A hardened gear pin, ground to 2.02 mm, must stand firmly in a glass-filled resin deck only 1.8 mm thick, and pushes sideways at its foot with 155 N when the servo stalls. The part between them sits in a 5.5 mm hole in the deck, and a motor lies flat against the deck's underside. A steel pinion, 3.15 mm across its tooth roots and set in a wheel with a 3.3 mm hole, turns on the pin with its lower face 2.0 mm above that underside, and needs something to run on. 12,000 a year, in grease.

Pressed straight into the deck, the pin would load the resin with 155 / (2.02 × 1.8) = 43 MPa. A bush filling the 5.5 mm hole brings that down to about 17 MPa.

It is turned from free-cutting brass C360, which also runs well against the steel pinion. The outside is 5.54 mm, a press of 0.04 in the resin, and the bore is 2.0 mm, a press of 0.02 on the pin. A 0.15 mm chamfer below leads it into the deck, and the underside ends flush because of the motor.

On top, a low collar rises 0.15 mm above the deck and leaves the pinion 0.05 mm of end play. Its face is 3.2 mm across, so it touches the pinion and not the wheel round it.

The part in build123d (millimetres):

```python
"""Foot bush."""

from build123d import *

HIGH_SEAM = 12.2
PLAY = 0.1
PRESS = 0.04
GAP = 0.2
LIP_H = 0.8
DECK_UNDER, DECK_TOP = 11.2, HIGH_SEAM + LIP_H
END_PLAY = 0.05
GEAR_EDGE = 0.15
GEAR_1_Z = DECK_TOP + GAP
FOOT_BORE = 2.0
FOOT_SEAT, THRUST_D = 5.5, 3.2  # the middle pin's foot bush spreads 155 N at stall to 17 MPa on the deck
UP = (Align.CENTER, Align.CENTER, Align.MIN)
DOWN = (Align.CENTER, Align.CENTER, Align.MAX)

top, collar = GEAR_1_Z - END_PLAY - DECK_UNDER, GEAR_1_Z - END_PLAY - DECK_TOP
with BuildPart() as bush:
    Cylinder((FOOT_SEAT + PRESS) / 2, DECK_TOP - DECK_UNDER, align=UP)
    chamfer(bush.faces().sort_by(Axis.Z)[0].edges(), GEAR_EDGE)
    with Locations((0, 0, top)):
        Cone(THRUST_D / 2 + collar, THRUST_D / 2, collar, align=DOWN)
    Cylinder(FOOT_BORE / 2, top, align=UP, mode=Mode.SUBTRACT)
    with Locations((0, 0, top)):
        Cone(FOOT_BORE / 2, FOOT_BORE / 2 + PLAY, PLAY, align=DOWN, mode=Mode.SUBTRACT)

result = bush.part
```
